Under the moving ring of a motion platform, each leg's upper joint needs a sloped seat. Two seats stand back to back under each lobe of the ring, mirror images made as the same part.

Datum: the plane between the two, at the ring's flat underside.
- The joint's bracket has a 64 mm square flange. Its middle lies 58.35 mm from the datum plane and 18.5 mm below the ring. It faces down, and 15° away from the datum plane.
- The flange has four M5 screws on 48 mm along the slope by 50 mm across, reaching 8 mm in. Two 5 mm pins stand 55 mm apart along the slope, 6 mm deep.
- The ring is 28 mm aluminium, and will be drilled to suit. The lobe gives 107 mm from the datum plane and 68 mm across.

The leg pushes or pulls with 4.2 kN at worst. The joint's place must repeat after service. Moving mass counts. 180 a year.

Moving mass counts and the ring is aluminium, so the wedge is milled from 6061-T6. It is 66 mm wide and just under 102 mm long. It is 32 mm thick at the datum plane and thins to about 7 mm. Each wedge stops 0.3 mm short of that plane, so the pair never fights over its position.

The slope and its holes are cut on an angle plate in one set-up, which ties the bracket's pins to the 15° face. The M5 threads are 10 mm deep for 8 mm of screw.

Four M6 screws hold the wedge to the ring. Their heads sink into counterbores, because the bracket covers some of them, and each keeps 9 mm of metal under it. Two blind 6 mm pin holes in the back, 60 mm apart, fix the wedge's place on the ring.

The part in CadQuery (millimetres):

```python
"""Wedge."""

import math
import cadquery as cq

LEAD_IN = 0.5
PITCH = {2: 0.4, 2.5: 0.45, 3: 0.5, 4: 0.7, 5: 0.8, 6: 1.0, 8: 1.25, 10: 1.5}  # ISO metric coarse
CLEAR = {2.5: 2.9, 3: 3.4, 4: 4.5, 5: 5.5, 6: 6.6, 8: 9}  # ISO 273 medium
DRILL_POINT = 140
SQUARE = ((1, 1), (-1, 1), (-1, -1), (1, -1))
UP_HALF = 70
SEAT_SLOPE = 15
EAR_IN = 23
EAR_OUT = 32
FORK_BACK = 45
COUNTERBORE_D, DOWEL_D, DOWEL_DEPTH = 11, 6, 7
FLANGE_SCREW = (24, 25)
FLANGE_DOWEL_D = 5
WEDGE_L, WEDGE_W, WEDGE_T, WEDGE_MID, WEDGE_SEAM = 102, 66, 32, 18.5, 0.6
WEDGE_HOLES_AT, WEDGE_SCREW, WEDGE_SCREW_SEAT, WEDGE_DOWEL = 40, (20, 13), 9, 30
SLOPE = math.radians(SEAT_SLOPE)
SEAT_X = UP_HALF - FORK_BACK * math.sin(SLOPE)


def corners(x, y):
    return [(a * x, b * y) for a, b in SQUARE]


def spun(*outline):
    """A solid of revolution about Z through the corners (radius, z)."""
    return cq.Workplane("XZ").polyline(outline).close().revolve(360, (0, 0, 0), (0, 1, 0)).val()


def point_of(d):
    return d / 2 / math.tan(math.radians(DRILL_POINT / 2))


def reamed(d, depth, chip_room=1):
    """A blind dowel hole from z = 0 down, with a lead-in."""
    core, floor = d - 0.2, -depth - chip_room
    return spun(
        (0, 0),
        (d / 2 + LEAD_IN, 0),
        (d / 2, -LEAD_IN),
        (d / 2, -depth),
        (core / 2, -depth),
        (core / 2, floor),
        (0, floor - point_of(core)),
    )


FLANGE_DOWELS = [(side * (EAR_IN + EAR_OUT) / 2, 0) for side in (-1, 1)]  # the bracket's pins, one under each of its two ears
SEAT = cq.Plane(
    origin=(SEAT_X, 0, -WEDGE_MID),
    xDir=(-math.cos(SLOPE), 0, -math.sin(SLOPE)),
    normal=(math.sin(SLOPE), 0, -math.cos(SLOPE)),
)  # the slope of the wedge, facing out of it
WEDGE_SCREWS = [(WEDGE_HOLES_AT + x, y) for x, y in corners(*WEDGE_SCREW)]
WEDGE_DOWELS = [(WEDGE_HOLES_AT + side * WEDGE_DOWEL, 0) for side in (-1, 1)]
FLANGE_THREAD_DEPTH = 10
WEDGE_DOWEL_DEPTH = 6


def make_wedge():
    """Its back lies on z = 0, against the ring."""
    tip_z = -WEDGE_MID + (WEDGE_L - SEAT_X) * math.tan(SLOPE)
    flat_end = SEAT_X - (WEDGE_T - WEDGE_MID) / math.tan(SLOPE)
    wedge = (
        cq.Workplane("XZ")
        .polyline([
            (WEDGE_SEAM / 2, 0),
            (WEDGE_L, 0),
            (WEDGE_L, tip_z),
            (flat_end, -WEDGE_T),
            (WEDGE_SEAM / 2, -WEDGE_T),
        ])
        .close()
        .extrude(WEDGE_W / 2, both=True)
    )

    wedge = (
        wedge.copyWorkplane(cq.Workplane(SEAT))
        .pushPoints(corners(*FLANGE_SCREW))
        .circle(5 / 2)
        .cutBlind(-FLANGE_THREAD_DEPTH)  # M5
        .copyWorkplane(cq.Workplane(SEAT))
        .pushPoints(corners(*FLANGE_SCREW))
        .circle((5 - PITCH[5]) / 2)
        .cutBlind(-WEDGE_T)
    )
    flange_dowel = reamed(FLANGE_DOWEL_D, WEDGE_DOWEL_DEPTH)
    wedge = wedge.cut(
        cq.Workplane(SEAT).pushPoints(FLANGE_DOWELS).eachpoint(lambda loc: flange_dowel.moved(loc), True)
    )

    wedge = (
        wedge.copyWorkplane(cq.Workplane("XY"))
        .pushPoints(WEDGE_SCREWS)
        .circle(CLEAR[6] / 2)
        .cutBlind(-WEDGE_SCREW_SEAT)
        .copyWorkplane(cq.Workplane("XY", origin=(0, 0, -WEDGE_SCREW_SEAT)))
        .pushPoints(WEDGE_SCREWS)
        .circle(COUNTERBORE_D / 2)
        .cutBlind(-WEDGE_T)
    )
    dowel = reamed(DOWEL_D, DOWEL_DEPTH + 1)
    return wedge.cut(
        cq.Workplane("XY").pushPoints(WEDGE_DOWELS).eachpoint(lambda loc: dowel.moved(loc), True)
    )


result = make_wedge()
```
